- Stops a battery pack from rattling in a floor robot, and takes up its tolerances.
- Datum: the pack's centre, on the upper face of the hatch below it.
- The pack is 37 by 70 mm, weighs 0.2 kg, and its underside, flat over 18.5 mm of the width, lies 1.5 mm above the hatch.
- Hatch ribs stand under the pack's rounded long edges, 17.1 mm from its centre line.
- Six wires of 1.2 mm, side by side, leave the pack at y = 20 and run flat under it along the centre line to beyond y = -35. They must not be pinched.
- The hatch comes off for a battery change, and this part stays on it.
- One a robot, 100,000 a year.

The gap is 1.5 mm and will vary, so a soft foam, 2 mm thick, fills it at a squeeze of 25%. The piece is 24 by 56 mm, which supports the pack well along its length and stays clear of the hatch's ribs.

The wires need their own way. Six of them are 7.2 mm wide, so a channel of 9 mm runs in from one end to y = 22, just past the point where they leave the pack. At 1.2 mm they lie freely in the 1.5 mm gap. A bridge of 6 mm closes the other end and keeps the pad in one piece for handling.

About 890 mm² of foam remain. With a grade that gives 10 kPa at this squeeze, it presses with up to 9 N against the pack's weight of 2 N.

It is die cut from sheet in one stroke and glued to the hatch.

The part in build123d (millimetres):

```python
"""Battery pad. With a channel for the pack's lead."""

from build123d import *

DRAFT = 0.55
PAD_FOAM = 2
PACK_LEAD_Y, PACK_LEAD_W = 20, 9  # its lead leaves there, and lies flat under it


def outline(points):
    """A face inside corners (x, y), or (x, y, radius) where rounded."""
    corners = list(points)
    if sum(a[0] * b[1] - a[1] * b[0] for a, b in zip(corners, corners[1:] + corners[:1])) < 0:
        corners.reverse()
    face = Face(Wire.make_polygon([p[:2] for p in corners]))
    for x, y, *r in corners:
        if r and r[0]:
            face = face.fillet_2d(r[0], [face.vertices().sort_by_distance((x, y, 0))[0]])
    return face


def rect(x0, x1, y0, y1, r=0):
    return outline([(x0, y0, r), (x1, y0, r), (x1, y1, r), (x0, y1, r)])


def one(shape):
    """The single face that a combination of sketches leaves."""
    return max(shape.faces(), key=lambda f: f.area)


def prism(sketch, z0, z1, draft=DRAFT, on=Plane.XY):
    """The sketch at z0 of a plane, drawn to z1, its sides leaning in by the draft."""
    solid = Solid.extrude(one(sketch).moved(Pos(0, 0, z0)), (0, 0, z1 - z0))
    if draft:
        walls = [f for f in solid.faces() if abs(f.normal_at().Z) < 0.5]
        solid = solid.draft(walls, Plane((0, 0, z0), z_dir=(0, 0, z1 - z0)), draft)
    return solid.moved(on.location)


def many(sketches):
    return sketches if isinstance(sketches, list) else [sketches]


def pad(sketches, z0, z1, draft=DRAFT, on=Plane.XY):
    add([prism(s, z0, z1, draft, on) for s in many(sketches)])


with BuildPart() as p:
    pad(one(rect(-12, 12, -28, 28, 2) - rect(-PACK_LEAD_W / 2, PACK_LEAD_W / 2, -32, PACK_LEAD_Y + 2, 2)), 0, PAD_FOAM, 0)

result = p.part
```
